Two blocks on a robot's floor plate carry the pins on which its wheel arms rock by 2.5 degrees each way. The pin is 10 mm thick, lies 17 mm above the plate and runs in two flanged plastic bushes, 12 mm outside and 7 mm long, with flanges 18 mm across and 1 mm thick. Between the arm's face and the pin's head there are 27.5 mm for block and flanges. Below the pin, the plate has a pattern of 22 mm lengthwise by 12 mm across: 6.6 mm screw holes in two opposite corners, and 4 mm dowels, 6 mm proud, in the other two. A gearbox flange swings with the arm 18 mm behind the pin. Each block takes up to 150 N in a dry hall, and 400 are made a year.

A plain rectangular block does this, so I saw it from 6061-T6 flat bar and face it to 34 x 25 x 29 mm. The 25 mm width plus two flanges makes 27, which leaves 0.5 mm of play on the pin. The gearbox flange limits the length: 17 mm behind the pin leaves it 1 mm, and the swing uses about half of that.

One 12 mm bore is reamed right through, so both bushes line up, and each mouth has a chamfer for pressing them in. The bushes see 150/(2 x 7 x 10) = 1.1 MPa.

The foot has two M6 threads, 14 mm deep, beside the bore. Their core holes leave 2.5 mm of metal to it. One dowel enters a reamed hole and the other a 4 x 5 mm slot that points at the first, so the pair sets the block's angle without binding. Both have a lead-in to find the dowels.

The model, in build123d:

```python
"""Pivot block."""

import math
from build123d import *

LOW = (Align.CENTER, Align.CENTER, Align.MIN)
HIGH = (Align.CENTER, Align.CENTER, Align.MAX)
SIDES = (-1, 1)
PITCH = {3: 0.5, 4: 0.7, 5: 0.8, 6: 1, 8: 1.25, 10: 1.5}
DOWEL_D, DOWEL_L = 4, 10  # ISO 2338 m6, in reamed holes
DOWEL_SLOT = 5  # the second dowel of a pair stands in a slot this long that points at the first
LEAD_IN = 0.5
WALL = 3
BELLY_Z = 15
PLATE = 4
BASE_Z = BELLY_Z + WALL
FLOOR = BASE_Z + PLATE
PIVOT_Z = 39
BUSH = (12, 7, 18, 1)
PIVOT_BLOCK, PIVOT_SCREWS, FOOT_THREAD = (34, 25, 29), (22, 12), 14


def grid(x, y, at=(0, 0)):
    return [(at[0] + a * x / 2, at[1] + b * y / 2) for a in SIDES for b in SIDES]


BLOCK_TAPS, BLOCK_PINS = ([grid(*PIVOT_SCREWS)[k] for k in diagonal] for diagonal in ((0, 3), (1, 2)))  # in a pivot block's foot


def tapped(d, depth, *places):
    """Blind tapped holes against z of each place: the thread, and the core hole 2.5 pitches deeper."""
    with BuildPart() as holes:
        with Locations(*places):
            Cylinder(d / 2, depth, align=HIGH)
            Cylinder((d - PITCH[d]) / 2, depth + 2.5 * PITCH[d], align=HIGH)
    return holes.part


def facing(point, way):
    return Plane(Vector(point), z_dir=way).location


UP, DOWN = (0, 0, 1), (0, 0, -1)


def dowel_slot(first, second, grow=0):
    """The slot at the second dowel: its flanks clock the piece, and its length takes up any error of the dowels' pitch."""
    turn = math.degrees(math.atan2(second[1] - first[1], second[0] - first[0]))
    return (Location((*second, 0), (0, 0, turn)) * SlotOverall(DOWEL_SLOT + 2 * grow, DOWEL_D + 2 * grow, mode=Mode.PRIVATE)).face()


def dowel_seats(places, depth):
    """A reamed hole and a slot for two dowels that come from below, each with its lead-in."""
    slot, mouth = dowel_slot(*places), dowel_slot(*places, LEAD_IN)
    with BuildPart() as seats:
        with Locations(places[0]):
            Cylinder(DOWEL_D / 2, depth, align=LOW)
            Cone(DOWEL_D / 2 + LEAD_IN, DOWEL_D / 2, LEAD_IN, align=LOW)
        extrude(slot, amount=depth, dir=UP)
        extrude(mouth, amount=LEAD_IN, dir=UP, taper=45)
    return seats.part


PIVOT_DOWEL_DEPTH = DOWEL_L - PLATE + 2

seats = dowel_seats(BLOCK_PINS, PIVOT_DOWEL_DEPTH)
with BuildPart() as block:
    Box(*PIVOT_BLOCK, align=LOW)
    with Locations(*[facing((0, s * PIVOT_BLOCK[1] / 2, PIVOT_Z - FLOOR), (0, s, 0)) for s in SIDES]):
        CounterSinkHole(BUSH[0] / 2, BUSH[0] / 2 + LEAD_IN, counter_sink_angle=90)
    add(tapped(6, FOOT_THREAD, *[facing((*p, 0), DOWN) for p in BLOCK_TAPS]), mode=Mode.SUBTRACT)
    add(seats, mode=Mode.SUBTRACT)

result = block.part
```
